One pulley is to serve three shafts in a robot: two motors, and one shaft that is driven 1:1. It has 30 grooves for a 3GT belt, 9 mm wide, with 3 mm pitch and teeth 1.14 high.

All shafts are Ø14 with a key 5 wide that stands 2 mm out of the shaft. On the motors a brake's face lies 11 mm below the shaft's end. The driven shaft's end is 10.5 long up to its shoulder, with a key 8 long, and a cover lies 2 mm beyond it. The pulley may be fitted either way round, and the belt must go on over a free end.

Peak torque is 3.8 N m, at up to 6,000 rpm with frequent reversing, indoors and dry. We need 4,500 a year.

Fast reversing favours a light wheel, so I choose 6061-T6 and turn it. The key presses the hub with about 3.8 / 0.008 = 475 N on 2 x 8 mm, or 30 MPa, which aluminium bears.

The body is 9.5 mm wide for the 9 mm belt, with one 1 mm flange. The other side stays open, so the belt slides on. On the driven shaft the pulley is turned round, and the two flanges then hold the belt from both sides. The total of 10.5 mm fits the driven shaft's end, and clears the brake by 0.5.

The grooves are 1.2 mm deep, with flared mouths, and are hobbed. A flange of the same piece would stand 3.2 mm above their floors and leave the hob no way out, so the flange is a ring of its own, of the same alloy, 31.9 mm outside, 24 mm in the bore and 1 mm thick. Its seat is a spigot on the body, Ø24 and 1 mm long, which lies 0.7 mm below the grooves' floors, so the hob runs right through. Then the ring is pressed on, and the spigot's rim is staked into a 0.3 mm chamfer in the ring's bore. Nothing stands proud, so the total stays 10.5 mm. Body and ring are never parted again, so they are drawn as one solid. Two M3 set screws stop the pulley from creeping: one bears on the key, the other on the shaft, about a quarter turn on. Both start in grooves, so they can be sunk below the belt's teeth.

The part in build123d (millimetres):

```python
"""Pulley 30."""

import math
from types import SimpleNamespace as Sizes
from build123d import *

PITCH = {2.5: 0.45, 3: 0.5, 4: 0.7, 5: 0.8, 6: 1, 8: 1.25, 10: 1.5}
TAP_DRILL = {2.5: 2.05, 3: 2.5, 4: 3.3, 5: 4.2, 6: 5, 8: 6.8, 10: 8.5}
KEY = {8: (3, 1.8, 1.4), 14: (5, 3, 2.3)}  # JIS B 1301, as on servo motors; by shaft: width and height, depth in the shaft, depth in the hub
LARGE = Sizes(frame=60, corner=79, pilot=50, circle=70, screw=4, angles=(45, 135, 225, 315), flange=6, shaft=14, plate=4, lead=20,
              brake=64, brake_high=14.5, brake_circle=57, brake_screw=3, teeth_at=20, teeth=9.5, encoder=(52, 22),
              ears=((-17, 38), (-17, -38), (38, 0)))
SMALL = Sizes(frame=40, corner=53, pilot=30, circle=46, screw=3, angles=(45, 225), flange=5, shaft=8, plate=3, lead=-28,
              brake=41, brake_high=12, brake_circle=35.5, brake_screw=2.5, teeth_at=16.5, teeth=6.5, encoder=(36, 17),
              ears=((-27, 0), (27, 0)))
BELT_PITCH = 3
CORD_LINE = 0.38
PULLEY_FLANGE = 1
FLANGE_SEAT, STAKE = 24, 0.3  # spigot for the flange ring, below the grooves' floors; chamfer in the ring's bore that the spigot is staked into
NARROW_TEETH = 4.5
HAT_25 = Sizes(outer=110, outer_high=19, outer_circle=102, outer_screws=8, inner=85, high=34, inner_circle=77, inner_angles=range(0, 360, 45),
               screw=4, flex=62, cam=37, bearing="6807", journal=34, hollow=29)
HAT_17 = Sizes(outer=80, outer_high=16, outer_circle=74, outer_screws=8, inner=60, high=26.5, inner_circle=54, inner_angles=(0, 45, 135, 180, 225, 315),
               screw=3, flex=42, cam=27, bearing="6805", journal=24, hollow=21)
UP = (Align.CENTER, Align.CENTER, Align.MIN)
CUT = Mode.SUBTRACT


def polygon(*corners):
    """A face through corners (x, y), or (x, y, radius) where they are rounded."""
    area = sum(a[0] * b[1] - a[1] * b[0] for a, b in zip(corners, corners[1:] + corners[:1]))
    corners = corners[::1 if area > 0 else -1]
    points, runs = [Vector(*c[:2]) for c in corners], []
    for corner, before, here, after in zip(corners, points[-1:] + points, points, points[1:] + points[:1]):
        radius, back, on = sum(corner[2:]), (before - here).normalized(), (after - here).normalized()
        half = math.radians(back.get_angle(on)) / 2
        runs.append([here + back * radius / math.tan(half), here + (back + on).normalized() * radius * (1 / math.sin(half) - 1),
                     here + on * radius / math.tan(half)] if radius else [here])
    with BuildLine(mode=Mode.PRIVATE) as rim:
        for run, following in zip(runs, runs[1:] + runs[:1]):
            if len(run) > 1:
                ThreePointArc(*run)
            if (following[0] - run[-1]).length > 1e-6:
                Line(run[-1], following[0])
    return Face(Wire(rim.edges()))


def box(x0, x1, y0, y1, radius=0):
    return polygon((x0, y0, radius), (x1, y0, radius), (x1, y1, radius), (x0, y1, radius))


def upright(outline, z0, z1, mode=Mode.ADD):
    """Extrudes an (x, y) outline from z0 to z1."""
    extrude(Plane.XY.offset(z0) * outline, z1 - z0, dir=(0, 0, 1), mode=mode)


def turned(profile, place=Location(), mode=Mode.ADD):
    """Revolves a half section of (radius, z) corners about the z axis of place."""
    revolve(place * (Plane.XZ * polygon(*profile)), Axis(place), mode=mode)


def facing(at, way, x=None):
    """A place whose z axis looks along way."""
    return Location(Plane(at, x_dir=x or ((0, 1, 0) if abs(way[0]) > 0.9 else (1, 0, 0)), z_dir=way))


def bore(places, *steps, lead=0, above=0):
    """Holes that go down from places in steps of (diameter, depth); lead chamfers the mouth, and above clears the way in."""
    first = steps[0][0] / 2
    profile = [(0, above)] + [(first + 2, above), (first + 2, 0)] * bool(above) + [(first + lead, 0)] + [(first, -lead)] * bool(lead)
    for (diameter, depth), below in zip(steps, steps[1:] + ((0,),)):
        profile += [(diameter / 2, -depth), (below[0] / 2, -depth)]
    with BuildPart() as tool:
        turned(profile)
    with Locations(*places):
        add(tool.part, mode=CUT)


def tapped(places, size, depth, through=False):
    """Tapped holes; a blind one is drilled three pitches deeper than its thread."""
    bore(places, (size, depth), *[] if through else [(TAP_DRILL[size], depth + 3 * PITCH[size])])


def keyway(diameter, z0, z1):
    """Broached on the +x side of a bore."""
    wide, _, deep = KEY[diameter]
    upright(box(0, diameter / 2 + deep, -wide / 2, wide / 2), z0, z1, CUT)


J5_JOURNAL = 4
PULLEY = {name: Sizes(teeth=teeth, bore=hole, wide=wide, screw=screw, keyed=keyed) for name, teeth, hole, wide, screw, keyed in (
    ("Pulley 20", 20, 8, SMALL.teeth, 2.5, True), ("Pulley 26", 26, 8, SMALL.teeth, 2.5, True), ("Pulley 28", 28, 8, SMALL.teeth, 2.5, True),
    ("Pulley 34", 34, HAT_17.journal, SMALL.teeth, 2.5, False), ("Pulley 30", 30, 14, LARGE.teeth, 3, True),
    ("Pulley 48", 48, HAT_25.journal, LARGE.teeth, 3, False), ("J5 pulley", 25, J5_JOURNAL, NARROW_TEETH, 2.5, False),
    ("J6 pulley", 20, 8, NARROW_TEETH, 2.5, False))}
GROOVE, GROOVE_MOUTH = (2, 0.2), (3, -1)  # the groove for a belt's tooth, and its flared mouth: diameter, and depth of the centre under the tips
tip_radius = lambda teeth: round(teeth * BELT_PITCH / 2 / math.pi - CORD_LINE, 2)


def pulley_profile(name):
    hole, wide, r = PULLEY[name].bore, PULLEY[name].wide, tip_radius(PULLEY[name].teeth)
    return [(hole / 2 + 0.3, -PULLEY_FLANGE), (FLANGE_SEAT / 2, -PULLEY_FLANGE), (FLANGE_SEAT / 2, 0), (r, 0), (r, wide), (hole / 2 + 0.3, wide),
            (hole / 2, wide - 0.3), (hole / 2, 0.3 - PULLEY_FLANGE)]


def pulley_screws(name):
    """Both lie in tooth grooves."""
    sizes = PULLEY[name]
    return [Rot(0, 0, 360 * groove / sizes.teeth) * facing((0, 0, sizes.wide / 2), (1, 0, 0)) for groove in (0, sizes.teeth // 4)]


name = "Pulley 30"

sizes, r = PULLEY[name], tip_radius(PULLEY[name].teeth)
with BuildPart() as wheel:
    turned(pulley_profile(name))
    for diameter, sunk in (GROOVE, GROOVE_MOUTH):
        with PolarLocations(r - sunk, sizes.teeth):
            Cylinder(diameter / 2, sizes.wide, align=UP, mode=CUT)
    if sizes.keyed:
        keyway(sizes.bore, -PULLEY_FLANGE, sizes.wide)
    tapped([place * Pos(0, 0, r) for place in pulley_screws(name)], sizes.screw, r - sizes.bore / 2 + 0.5, through=True)
    # The flange is a ring of its own, pressed on when the grooves have been hobbed; drawn in place, before staking
    turned([(FLANGE_SEAT / 2 + STAKE, -PULLEY_FLANGE), (r + 2, -PULLEY_FLANGE), (r + 2, 0), (FLANGE_SEAT / 2, 0),
            (FLANGE_SEAT / 2, STAKE - PULLEY_FLANGE)])

result = wheel.part
```
